- Bearing for the output shaft of a toy's gearbox, one in each side wall.
- Shaft: acetal, 6.35 mm across, but fluted, so that it touches on four ribs 2.2 mm wide. 77 rpm, no regular greasing.
- Wall: 2.55 mm thick, with a hole that measures 8.51 mm across four raised pads, each 3.4 mm wide.
- Outside, a flat disc lies against the wall, and the bush must not lift it.
- Inside, a shoulder on the shaft stands 1.2 mm from one wall, and a 10.6 mm collar 1.3 mm from the other. The bush limits the shaft's end play.
- Load: up to 15 N across the shaft when a leg is held.
- Fitted from inside the open box. 100,000 a year.

The housing's plastic is chosen for its shell, so the bearing is a separate piece in PA6, which runs well against acetal without regular grease.

The outside is 8.6 mm, 0.09 mm tight on the wall's four pads. The bore is 6.6 mm, 0.25 mm over the shaft. It is a full circle, because the fluted shaft brings its own gaps.

The body is 2.45 mm long, 0.1 mm short of the wall, so the disc outside lies flat. A flange 10.6 mm across and 1 mm thick stops it on the inside. It leaves 0.2 mm to the shoulder and 0.3 mm to the collar, and so takes the shaft's end thrust.

With the flange the bore is 3.45 mm long, and 3.15 mm of it bears, since its edge at the flange has a 0.3 mm chamfer. If one rib carries the whole load, the pressure is 15 / (2.2 x 3.15) = 2.2 MPa, which is low for this pair. Another 0.3 mm chamfer, round the body's outer end, leads the bush into the hole.

CAD program (CadQuery, mm):

```python
"""Bush. Its flange lies under z = 0."""

import math
import cadquery as cq

ROD_D = 3.8
LARGE_D = 6.35
LARGE = LARGE_D / ROD_D
THICK = 3.7
STEP_1 = 26.5
STEP_2 = STEP_1 * math.sqrt(2)
FRAME_X = STEP_2 / 2
GAP = 0.25
CASE_WALL = 1.6
CASE_HALF = 14.7
BUSH_D = 8.6
BUSH_FLANGE = (10.6, 1)
CASE_INSIDE = CASE_HALF - CASE_WALL
PAD_TOP = FRAME_X - THICK * LARGE / 2

long = PAD_TOP - CASE_INSIDE - 0.1
flange = cq.Workplane("XY").circle(BUSH_FLANGE[0] / 2).extrude(-BUSH_FLANGE[1])
part = (
    cq.Workplane("XY")
    .circle(BUSH_D / 2)
    .extrude(long)
    .faces(">Z")
    .edges()
    .chamfer(0.3)
    .union(flange)
    .faces(">Z")
    .workplane()
    .hole(LARGE_D + GAP)
    .faces("<Z")
    .edges(cq.selectors.RadiusNthSelector(0))
    .chamfer(0.3)
)

result = part
```
